An evaporator's inner chamber has a lower duct running back from it to an exhaust fan. This wall closes one flank of both. Heights are from the base plate, depths from the back of the chamber's front plate.

- Front plate: 523 mm high from the base plate.
- Floor: underside at 12 mm, running back to the duct's end wall, whose outer face is at 314.4 mm.
- Chamber back wall: outer face at 184.4 mm, above the duct.
- Duct top: upper face at 109.2 mm.
- All these are welded to the wall, and the seams must hold solvent vapour.
- A removable roof has M4 threads facing the wall at 517 mm height, 23.2 and 158.2 mm deep.
- Vapour of hexane, acetonitrile and alcohols; wiped with 70% ethanol.
- 400 a year, for left and right.

Chamber and duct could have separate side walls, but that puts a vapour-tight seam where they meet. One L-shaped sheet covers both: 184.4 mm deep and 523 mm high at the chamber, with a tail 109.2 mm high that runs back to 314.4 mm.

The sheet goes down past the floor to the base plate, so it stands on its own edge and leaves 12 mm of wall below the floor's weld.

I choose 304 stainless, 1.2 mm thick. It stands up to the solvents and ethanol, welds to the neighbouring walls and polishes for wiping down. Laser cutting alone makes it. With no bends, the same blank serves left and right.

The only holes are two of 4.5 mm for the roof's screws, with 0.25 mm of play all round to take up welding errors.

The part in FreeCAD (millimetres):

```python
"""Liner side. z = 17 is the top of the base plate, y = 36.8 the back of the chamber's front plate."""

import FreeCAD as App
import Part
from FreeCAD import Vector

T, BASE_T = 1.2, 2  # sheet: this wall and the base plate
SILL = 15
DECK = SILL + BASE_T
DOOR_T = 17
DOOR_GAP = 14
FRAME_Y = DOOR_T + DOOR_GAP
SEAL_FIT = 3.4
LINER_Y = FRAME_Y + T + SEAL_FIT
BACK_Y = 220
ROOF = 524
LINER_TOP = 540
DUCT_Z = 125
DUCT_Y = 350

ROOF_SEATS = [Vector(0, y, ROOF + 10) for y in (60, 195)]


def holes(places, d, reach=5):
    return [
        Part.makeCylinder(d / 2, 2 * reach, p - Vector(reach, 0, 0), Vector(1, 0, 0))
        for p in places
    ]


def slab(xs, ys, zs):
    return Part.makeBox(xs[1] - xs[0], ys[1] - ys[0], zs[1] - zs[0], Vector(xs[0], ys[0], zs[0]))


side = slab((0, T), (LINER_Y + T, BACK_Y + T), (DECK, LINER_TOP))
side = side.fuse(slab((0, T), (BACK_Y, DUCT_Y + T), (DECK, DUCT_Z + T))).removeSplitter()
side = side.cut(holes(ROOF_SEATS, 4.5))

result = side
Part.show(result)
```
